A sander's head slides 35.5 mm on rails and needs a soft stop at both ends of that travel. A 10 mm steel dowel on the moving part reaches 6.5 mm into a blind slot in the fixed part; the slot is 55.5 mm long overall, 20.6 mm wide and 7 mm deep, with round ends. What is wanted is the piece that sits on the dowel and meets the slot's ends. The head weighs 2.4 kg and arrives at up to 250 mm/s, after which an air cylinder may go on pressing with 345 N. Some oil mist from the air is to be expected, and 200 pieces are needed a year.

One ring on the dowel can serve both ends. The slot's length less the travel gives its diameter: 55.5 − 35.5 = 20 mm. Rubber keeps its volume, so on the dowel the ring grows from 20 mm to √(20² + 10² − 9.6²) = 20.2 mm. That leaves 0.2 mm on each side of the slot, so it does not rub on the way. The free travel loses 0.1 mm at each end, 2% of the ring's 5 mm wall; at a modulus of about 20 MPa the rubber gives that back under 0.02 × 20 × 10 × 6 = 24 N.

The impact is small, ½ × 2.4 × 0.25² = 0.075 J. The standing push decides the rubber. On the dowel's projected area it gives 345/(10 × 6) = 5.8 MPa, so I choose hard NBR of 90 Shore A, which also stands oil.

The ring is 6 mm thick, and the 7 mm slot leaves it 1 mm of room. Its hole is 9.6 mm, so it stretches over the dowel and holds without glue. A flat ring needs no mould; it is cut from sheet on the laser.

The part in build123d (millimetres):

```python
"""Stop buffer."""

from build123d import *

POST_D = 10
BUFFER_D = 20
BUFFER_T = 6
LOW, HIGH = (Align.CENTER, Align.CENTER, Align.MIN), (Align.CENTER, Align.CENTER, Align.MAX)


def top(z):
    return Plane.XY.offset(z)


def on(face, points):
    """Places on a level face that looks up or down, from the piece's x and y."""
    return [Location(Plane((x, y, face.origin.Z), x_dir=face.x_dir, z_dir=face.z_dir)) for x, y in points]


def drill(places, d, depth):
    with Locations(*places):
        Cylinder(d / 2, depth, align=HIGH, mode=Mode.SUBTRACT)


with BuildPart() as buffer:
    Cylinder(BUFFER_D / 2, BUFFER_T, align=LOW)
    drill(on(top(BUFFER_T), [(0, 0)]), POST_D - 0.4, BUFFER_T)  # stretched over its post

result = buffer.part
```
